The front wheel of a rubber track is held in a sprung fork, and this part is the fork's bridge. It joins the two arms to the tension rod.

- Datum: the bridge's centre.
- The arms end at its front face. Each is 6 mm thick and 30 mm high, and they measure 112 mm over their outer faces.
- The M16 tension rod enters from behind, on the centre, and must be adjustable and lockable.
- The wheel's axis lies 118 mm ahead of the front face; its radius is 105 mm.
- The bridge slides in a beam 114 mm wide inside, with 50 mm free above and below the centre.
- Greatest push from the rod: 9.6 kN, with the spring at its stop.
- Packed mud and water.
- 40 a year.

The rod pushes in the middle and the arms resist at the ends, so this is a short beam in bending: 9,600 N × 106 mm / 4 = 254 Nm. It is weakest at the threaded hole, so I make the plate 48 mm high there and let it narrow to the arms' 30 mm at the ends.

With 20 mm thickness the net section is 32 × 20² / 6 = 2,133 mm³, and the stress 119 MPa. A 12 mm plate would see 331 MPa, too near the 355 MPa yield of S355. The 20 mm also gives the M16 thread a length of 1.25 diameters, and a nut behind locks the rod.

The width is 112 mm, flush with the arms and 1 mm clear of the beam on each side. The outline is laser-cut. The thread is tapped after welding, so heat and spatter can't spoil it, and the bridge is coated with its fork.

The model, in build123d:

```python
"""Yoke plate. The origin is the middle of its front face, 10 ahead of the bridge's centre; z points to the rear."""

from functools import cache
from build123d import *

BEAM_GAP = 114
YOKE_W = BEAM_GAP - 2
YOKE_H = 30
YOKE_PLATE = 20


def outline(*corners):
    """A face through corners (x, y), or (x, y, radius) where they are rounded."""
    with BuildSketch(mode=Mode.PRIVATE) as face:
        Polygon(*[corner[:2] for corner in corners], align=None)
        for x, y, radius in [corner for corner in corners if len(corner) > 2]:
            fillet(face.vertices().sort_by_distance((x, y, 0))[0], radius)
    return face.sketch


def mirrored(*corners):
    """The corners of one half, followed by their images in the y axis."""
    return [*corners, *[(-corner[0], *corner[1:]) for corner in reversed(corners) if corner[0]]]


def holes(d, *points):
    with Locations(*points):
        Circle(d / 2, mode=Mode.SUBTRACT)


@cache
def make_yoke_plate():
    with BuildPart() as plate:
        with BuildSketch():
            add(outline(*mirrored((22, -24, 10), (42, -YOKE_H / 2, 10), (YOKE_W / 2, -YOKE_H / 2), (YOKE_W / 2, YOKE_H / 2), (42, YOKE_H / 2, 10), (22, 24, 10))))
            holes(16, (0, 0))
        extrude(amount=YOKE_PLATE)
    return plate.part


result = make_yoke_plate()
```
